- One of two side supports for the idler at the top of a printer's mast, which also tension its lifting belt. Datum: idler axis at mid-adjustment; x away from the mast, z up, mm.
- Above: the mast's cap, underside at z 35, with countersunk M5 holes at x −13 and x 15.
- Idler: 36 across its flanges, 22 wide between the supports, on an M8 bolt. Its inner sleeve, 12 across, is clamped between them. The bolt must move 4 up and 4 down, be set finely and stay put.
- The mast's face is at x −25. The arm that holds the belt's clamp rises to z −35.
- Belt pull: 680 N downward on the bolt, shared by two supports.
- Left and right should be one shape. 600 a year.

Each support hangs from the cap and carries 340 N. Beside the slot 39 × 9.53 mm of metal remains, so the stress is about 1 MPa. Thickness is set by the M5 threads in the top edge: 9.53 mm plate leaves 2.3 mm of wall on each side of them.

A 9 mm slot lets the M8 bolt move 4 mm each way. An M5 thread runs up from the lower edge into the slot, and a set screw in it pushes the bolt upward. The belt pulls the bolt down onto the screw, so the setting can't slip while the bolt is tightened. The idler's 12 mm sleeve overlaps the slot's sides by only 1.5 mm each, about 16 mm² in all. The usual 25 N m for M8 clamps with 15.6 kN and would crush them at about 960 MPa, where 6061 yields at 275. Tighten the bolt to 5 N m above its lock nut's drag: that gives 3.1 kN and 190 MPa, and is enough, since the screws carry the belt's pull.

The plate runs from x −23 to 25, 2 mm clear of the mast, and ends at z −23, 12 mm above the clamp's arm. It is flat with its threads centred in the thickness, so it fits either side of the idler. I laser-cut 6061 with the slot, mill the seating edge, drill and tap both it and the lower edge, then anodise it black.

The model, in CadQuery:

```python
"""One side support, drawn flat: the origin is on the idler's axis, x is as in the brief, y is the brief's z (up), and the thickness runs along z from 0."""

import math
import cadquery as cq

PLATE = 9.53
PITCH = {3: 0.5, 4: 0.7, 5: 0.8, 6: 1, 8: 1.25}  # ISO metric coarse
TAP_DRILL = {3: 2.5, 4: 3.3, 5: 4.2, 6: 5, 8: 6.8}
CLEAR = {3: 3.4, 4: 4.5, 5: 5.5, 6: 6.6, 8: 9}
TENSION = 4
MAST_TOP = 2290
IDLER_Z = 2255
CHEEK_X = (-23, 25)
CHEEK_BELOW = 23
CHEEK_SCREW_X = (-13, 15)
JACK_D = 5


def drill_point(d):
    return d / 2 / math.tan(math.radians(59))


def tapped(d, depth):
    """A blind thread down along -y, with the tap drill three pitches deeper."""
    core, floor = TAP_DRILL[d], depth + 3 * PITCH[d]
    return (
        cq.Workplane("XY")
        .polyline([(0, 0), (d / 2, 0), (d / 2, -depth), (core / 2, -depth), (core / 2, -floor), (0, -floor - drill_point(core))])
        .close()
        .revolve(360, (0, 0, 0), (0, 1, 0))
    )


top, (left, right) = MAST_TOP - IDLER_Z, CHEEK_X
cheek = (
    cq.Workplane("XY")
    .polyline([(left, top), (left, -CHEEK_BELOW), (right, -CHEEK_BELOW), (right, top)])
    .close()
    .extrude(PLATE)
    .edges("|Z and <Y")
    .fillet(4)
)
slot = cq.Workplane("XY").slot2D(2 * TENSION + CLEAR[8], CLEAR[8], 90).extrude(PLATE)
cheek = cheek.cut(slot)  # the idler rises in it to tighten the lifting belt
for x in CHEEK_SCREW_X:
    cheek = cheek.cut(tapped(5, 12.5).translate((x, top, PLATE / 2)))
jack = cq.Workplane("XZ", origin=(0, -CHEEK_BELOW, PLATE / 2)).circle(JACK_D / 2).extrude(-CHEEK_BELOW)
cheek = cheek.cut(jack)  # M5 into the slot, for the screw that lifts the idler's bolt

result = cheek
```
